The horizontal link of a camera-holding arm needs its backbone. It joins two bearing housings whose vertical axes are 380 mm apart. Datum: the first axis, at the link's mid-height, x toward the second.

Each housing has a spigot 44.2 mm square, with 1.5 mm corner chamfers, reaching from 39 to 80 mm from its own axis. M5 threads in both its sides lie 53 and 71 mm from that axis, 12 mm above and below the centre line. From 47 mm to its tip the spigot is forked by a slot 24 mm wide, open above and below, which lets the cables through.

Two cables run inside. They enter from below near x = 60; one leaves above near x = 275, the other below near x = 288. Covers fasten from below at x = 120 and 255, a bonding lug at 265, and a cable clip at x = 243, y = -9. The covers leave a bore of 75 mm.

Loads: 82 N m of bending at the first spigot, 43 N m of twist with the arm folded sideways. The picture is magnified, so stiffness counts. 120 a year.

Bending and twist together call for a closed section, and the square spigots suggest which. I take drawn 2 inch aluminium tube, 50.8 mm with a 3.18 mm wall. Its inside of 44.44 mm slides over the spigots with about 0.2 mm to spare, and its corners stay inside the 75 mm bore.

The tube is sawn to 302 mm and then drilled. At the end of the first spigot 82 N m gives 9 MPa, and 43 N m of twist about 3 MPa. The section is chosen for stiffness, not strength.

Eight 5.5 mm holes at each end take the housing screws. Cables pass through three 20 mm holes, wide enough for a plug before the grommets go in. M3 threads in the bottom wall hold covers, lug and clip. The clip's screw is inside the tube, so an 8 mm hole in the top wall lets a driver reach it.

The part in FreeCAD (millimetres):

```python
"""Swing beam."""

import FreeCAD as App
import Part
from FreeCAD import Vector

SWING_L = 380
BEAM, BEAM_WALL, BEAM_R = 50.8, 3.18, 3.2  # 2 inch square tube, cold drawn to an inside of 44.44 +-0.1
BEAM_FROM = 39
BEAM_SCREWS = [(x, z) for x in (53, 71) for z in (-12, 12)]
ROOT_FIXING = 120
END_FIXING = 255
GROMMET_X = 277
WAY_D = 20
WAY_IN, WAY_OUT = 60, 288  # cable holes under the swing beam; the cables' plugs pass them before their slit grommets go in
HARNESS_CLIP_REACH = 9  # from the cable to the screw
BEAM_CLIP_X = 243
DRIVER_HOLE = 8
Y = Vector(0, 1, 0)
Z = Vector(0, 0, 1)
SIDES = (-1, 1)
CLEAR = {2.5: 2.9, 3: 3.4, 4: 4.5, 5: 5.5, 6: 6.6, 8: 9}


def drilled(at, along, d, depth):
    return Part.makeCylinder(d / 2, depth + 0.5, Vector(*at), along)


def clearance(at, along, m, depth):
    """For a screw."""
    return drilled(at, along, CLEAR[m], depth)


def tapped(at, along, m, depth):
    return drilled(at, along, m, depth)


def square_tube(start, end):
    outside = Part.makeBox(end - start, BEAM, BEAM, Vector(start, -BEAM / 2, -BEAM / 2))
    outside = outside.makeFillet(BEAM_R, [e for e in outside.Edges if e.BoundBox.XLength > 1])
    inside = BEAM - 2 * BEAM_WALL
    return outside.cut(Part.makeBox(end - start + 2, inside, inside, Vector(start - 1, -inside / 2, -inside / 2)))


SWING_BEAM_SCREWS = [clearance((x, s * BEAM / 2, z), Y * -s, 5, BEAM_WALL) for s in SIDES for u, z in BEAM_SCREWS for x in (u, SWING_L - u)]
BOND_X = 265
CABLE_WAYS = [drilled((x, 0, s * BEAM / 2), Z * -s, WAY_D, BEAM_WALL) for x, s in ((WAY_IN, -1), (WAY_OUT, -1), (GROMMET_X - 2, 1))]
SWING_BEAM_HOLES = SWING_BEAM_SCREWS + CABLE_WAYS
SWING_BEAM_HOLES += [tapped((x, 0, -BEAM / 2), Z, 3, BEAM_WALL) for x in (ROOT_FIXING, END_FIXING, BOND_X)]
SWING_BEAM_HOLES += [
    tapped((BEAM_CLIP_X, -HARNESS_CLIP_REACH, -BEAM / 2), Z, 3, BEAM_WALL),
    drilled((BEAM_CLIP_X, -HARNESS_CLIP_REACH, BEAM / 2), Z * -1, DRIVER_HOLE, BEAM_WALL),
]

beam = square_tube(BEAM_FROM, SWING_L - BEAM_FROM)
result = beam.cut(SWING_BEAM_HOLES)
Part.show(result)
```
